This is the rear right corner cover of a bench instrument. Count x from the machine's mid-plane, y back from its middle, z up from its underside. Neighbouring covers are flush at x = 600 and z = 560, with a 30 mm radius between; seams are at y = 172 in front and x = 548 on top, and the back ends at y = 365. The panel in front also runs below z = 252 as far back as y = 205, and a band ends at z = 209. Behind the cover, a 120 mm fan blows through a 115 mm opening at (y 275.5, z 373.5). M4 fixings are at (y 277, z 275) and, on top, at x = 559, y = 200 and 335. A pocket handle needs a 96 × 20 mm opening at (y 265, z 462). Fingers must stay out. 600 a year.

A cover that turns from side to top in a 30 mm radius can be cut flat and rolled in one piece, without a seam at the edge that people see. I use 1 mm steel; the rolled edge stiffens it.

The fan needs air, and fingers must not reach it. Forty-two slots of 40 × 5 mm, in three columns of fourteen, lie in front of it. Together they open 82 cm², 79 % of the fan's 104 cm². The bars between rows are 4.4 mm wide.

The lower edge is stepped. It stops at z = 253 over the front panel's tail, and behind y = 206 it runs down to z = 210, which leaves 1 mm to each neighbour. The seams in front and on top have half a millimetre on this side. Three 4.5 mm holes take the screws, and the handle has its own opening above the slots.

The model, in FreeCAD:

```python
"""Right vent cover."""

import math
import FreeCAD as App
import Part
from FreeCAD import Vector


def grid(xs, ys):
    return [(x, y) for x in xs for y in ys]


def row(pitch, count, centre=0):
    return [centre + pitch * (k - (count - 1) / 2) for k in range(count)]


HALF = 600
BACK = 365
TOP = 560
PANEL = 1  # painted steel covers
CLEAR = {2: 2.4, 2.5: 2.9, 3: 3.4, 4: 4.5, 5: 5.5, 6: 6.6}  # clearance holes
TOP_SEAM = 548
WRAP = 30
STRIP_SCREWS = [(559, 142), (559, 200), (559, 335)]
BAND_Z = (105, 209)
SEAM = 0.5
VENT_SEAM, VENT_LOW, VENT_AT = 172, 253, (275.5, 373.5)
VENT_SLOTS, VENT_SLOT = grid(row(47.5, 3, VENT_AT[0]), row(9.4, 14, VENT_AT[1])), (40, 5)
GRIP_AT, GRIP_HOLE = (265, 462), (96, 20)
VENT_SCREW = (277, 275)
PORT_BAY = (205, 276)


def bent_sheet(low, start, end):
    """A side sheet from z = low that bends over into the top, between two y positions."""
    def at(x, z):
        return Vector(x, start, z)

    def bend(radius):
        return at(HALF - WRAP + radius * math.sqrt(0.5), TOP - WRAP + radius * math.sqrt(0.5))

    inside, under = HALF - PANEL, TOP - PANEL
    edge = TOP_SEAM + SEAM
    section = Part.Wire([
        Part.LineSegment(at(HALF, low), at(HALF, TOP - WRAP)).toShape(),
        Part.Arc(at(HALF, TOP - WRAP), bend(WRAP), at(HALF - WRAP, TOP)).toShape(),
        Part.LineSegment(at(HALF - WRAP, TOP), at(edge, TOP)).toShape(),
        Part.LineSegment(at(edge, TOP), at(edge, under)).toShape(),
        Part.LineSegment(at(edge, under), at(HALF - WRAP, under)).toShape(),
        Part.Arc(at(HALF - WRAP, under), bend(WRAP - PANEL), at(inside, TOP - WRAP)).toShape(),
        Part.LineSegment(at(inside, TOP - WRAP), at(inside, low)).toShape(),
        Part.LineSegment(at(inside, low), at(HALF, low)).toShape(),
    ])
    return Part.Face(section).extrude(Vector(0, end - start, 0))


def slot(width, height, spot):
    """A cutter along x with round ends, centred on spot (y, z)."""
    x, r = HALF - 2 * PANEL, height / 2
    y0, y1 = spot[0] - width / 2 + r, spot[0] + width / 2 - r
    z = spot[1]
    a, b = Vector(x, y0, z - r), Vector(x, y1, z - r)
    c, d = Vector(x, y1, z + r), Vector(x, y0, z + r)
    profile = Part.Wire([
        Part.LineSegment(a, b).toShape(),
        Part.Arc(b, Vector(x, y1 + r, z), c).toShape(),
        Part.LineSegment(c, d).toShape(),
        Part.Arc(d, Vector(x, y0 - r, z), a).toShape(),
    ])
    return Part.Face(profile).extrude(Vector(3 * PANEL, 0, 0))


def vent_cover():
    sheet = bent_sheet(VENT_LOW, VENT_SEAM + SEAM, BACK)
    cutters = [slot(*VENT_SLOT, spot) for spot in VENT_SLOTS]

    grip = Part.makeBox(3 * PANEL, *GRIP_HOLE,
                        Vector(HALF - 2 * PANEL, GRIP_AT[0] - GRIP_HOLE[0] / 2, GRIP_AT[1] - GRIP_HOLE[1] / 2))
    cutters.append(grip.makeFillet(1, [e for e in grip.Edges if e.BoundBox.XLength > 2 * PANEL]))

    cutters.append(Part.makeCylinder(CLEAR[4] / 2, 3 * PANEL,
                                     Vector(HALF - 2 * PANEL, *VENT_SCREW), Vector(1, 0, 0)))
    for x, y in STRIP_SCREWS[1:]:
        cutters.append(Part.makeCylinder(CLEAR[4] / 2, 3 * PANEL, Vector(x, y, TOP - 2 * PANEL)))
    return sheet.cut(cutters)


cover = vent_cover()
tab = Part.makeBox(PANEL, BACK - PORT_BAY[0] - 1, VENT_LOW - BAND_Z[1] - 1,
                   Vector(HALF - PANEL, PORT_BAY[0] + 1, BAND_Z[1] + 1))

result = cover.fuse(tab).removeSplitter()
Part.show(result)
```
